One of these carries each wheel's suspension on the side of a robot's chassis; 80 a year. Distances are outward from the chassis wall, heights from the floor.

- Wall: 4 mm aluminium, reachable from behind, flat from height 203 up to 342. At 346 a flange folds outward from it, 28 wide. Behind the wall an 8 mm aluminium plate takes the same screws and spreads their pull.
- Two wishbones pivot on axes parallel to the wall, at 41 out, heights 121 and 192. Their bush faces are 70.2 apart. From each side an 8 mm shoulder screw with an M6 thread enters a 12 mm rod, 54 long, that lies between.
- Damper: eye 17.8 wide on an M8 bolt, 41 out at height 305.
- The wheel motor's cable passes toward the chassis at height 156.5, in a grommet for a 25 mm hole in a 4 mm wall.
- Worst load, at the wheel 241 out: 985 N rearward with 770 N up.
- Wet, salty roads.

The rearward blow sets the shape: 985 N × 241 mm = 237 N m tries to twist the part off the wall. I mill it from solid 6061-T6 and anodise it. A folded bracket would open up under that twist.

The back is 12 thick, and 14 behind the pivots. Four M8 screws hold it, 52 apart across and 106 in height. The twist pulls the two on one side with 237 / (2 × 0.052) = 2.3 kN each. The 770 N up, also 241 mm out, makes 186 N m and pulls the lower two with 186 / (2 × 0.106) = 0.9 kN each, so the worst screw takes 3.2 kN.

At the pivots the part is 70 wide, which leaves 0.1 of play a side, with 8 mm cheeks on both ends of the rod. Each cheek is counterbored 8 mm wide and 6 deep, so the screw's shoulder bears in the cheek and its thread carries no shear.

Higher up a 32 mm lug stands on the back, slotted 18 for the damper's eye. The cable hole sits in a 36 mm pocket that thins the back to the grommet's 4 mm.

The part in build123d (millimetres):

```python
"""Suspension tower: x along the wall, y outward with the wall's face at y = 109, z up from the floor."""

from itertools import pairwise
from math import radians, tan
from build123d import *

BOTH = (1, -1)
CLEAR = {3: 3.4, 4: 4.5, 5: 5.5, 6: 6.6, 8: 9}  # clearance holes
PIVOT_Y, PIVOT_Z = 150, (121, 192)
TOWER_W, TOWER_Z = 70, (108, 338)
TOWER_BACK, TOWER_FLOOR, TOWER_CHEEK, TOWER_ROOT = 12, 14, 8, 2  # a solid back takes the twist of a kerb
TOWER_HOLE, TOWER_HOLE_Z, TOWER_POCKET, TOWER_WEB = 25, sum(PIVOT_Z) / 2, 36, 4  # for the motor cable's grommet
TOWER_BOLT_X, TOWER_BOLT_Z = 26, (218, 324)
TOWER_BOLTS = [(s * TOWER_BOLT_X, z) for s in BOTH for z in TOWER_BOLT_Z]
PIVOT_D = 8
PIVOT_SINK = 6
PIVOT_ROD_L = TOWER_W - 2 * TOWER_CHEEK
PIVOT_HOLE = 6.1
JAW_W = 32
CLEVIS = 18
DAMPER_TOP = (PIVOT_Y, 305)
NOSE_Y = 109


def facing(point, z_dir, x_dir=None):
    return Location(Plane(origin=point, z_dir=z_dir, x_dir=x_dir))


def rounded(points):
    """An outline through (x, y) or (x, y, corner radius)."""
    corners, arcs = [Vector(p[:2]) for p in points], []
    for before, p, after, point in zip(corners[-1:] + corners, corners, corners[1:] + corners[:1], points):
        u, v = (p - before).normalized(), (after - p).normalized()
        back = sum(point[2:]) * tan(radians(u.get_angle(v) / 2))
        arcs.append((p - u * back, p + v * back, u))
    with BuildSketch() as outline:
        with BuildLine():
            for (start, end, heading), (following, _, _) in pairwise(arcs + arcs[:1]):
                if start != end:
                    TangentArc(start, end, tangent=heading)
                if end != following:
                    Line(end, following)
        make_face()
    return outline.sketch


def holes(plane, spots, d, depth):
    """Cutters for round holes through a plane, depth to each side of it."""
    with BuildPart() as cutters:
        with BuildSketch(plane):
            with Locations(*spots):
                Circle(d / 2)
        extrude(amount=depth, both=True)
    return cutters.part


def tower_blank():
    (low, high), eye = TOWER_Z, DAMPER_TOP[1]
    back, edge, top = NOSE_Y + TOWER_BACK, PIVOT_Y + 12, PIVOT_Z[1] + 12
    with BuildPart() as part:
        with BuildSketch(Plane.YZ):
            add(rounded([(NOSE_Y, low), (edge, low, 12), (edge, top, 12), (back, top, 6.5), (back, high), (NOSE_Y, high)]))
        extrude(amount=TOWER_W / 2, both=True)
        with BuildSketch(Plane.YZ):  # lug for the damper
            add(rounded([(NOSE_Y, top), (back, top), (back, eye - 43, 6.5), (edge, eye - 7, 11), (edge, eye + 11, 11), (back, eye + 23, 6.5), (back, high), (NOSE_Y, high)]))
        extrude(amount=JAW_W / 2, both=True)
    return part.part


half, pivots = TOWER_W / 2, [(PIVOT_Y, z) for z in PIVOT_Z]
with BuildPart() as part:
    add(tower_blank())
    for width, z in zip((PIVOT_ROD_L, CLEVIS), TOWER_Z):
        with BuildSketch(Plane((0, NOSE_Y + TOWER_FLOOR, z))):
            RectangleRounded(width, 60, TOWER_ROOT, align=(Align.CENTER, Align.MIN))
        extrude(amount=sum(TOWER_Z) / 2 - z, mode=Mode.SUBTRACT)
    for s in BOTH:
        with Locations(*[facing((s * half, y, z), (s, 0, 0)) for y, z in pivots]):
            CounterBoreHole(PIVOT_HOLE / 2, PIVOT_D / 2, PIVOT_SINK, TOWER_CHEEK)
    add(holes(Plane.YZ, [DAMPER_TOP], 8.2, JAW_W), mode=Mode.SUBTRACT)
    add(holes(Plane.XZ.offset(-NOSE_Y), TOWER_BOLTS, CLEAR[8], TOWER_BACK), mode=Mode.SUBTRACT)
    with Locations(facing((0, NOSE_Y + TOWER_FLOOR, TOWER_HOLE_Z), (0, 1, 0))):
        CounterBoreHole(TOWER_HOLE / 2, TOWER_POCKET / 2, TOWER_FLOOR - TOWER_WEB, TOWER_FLOOR)

result = part.part
```
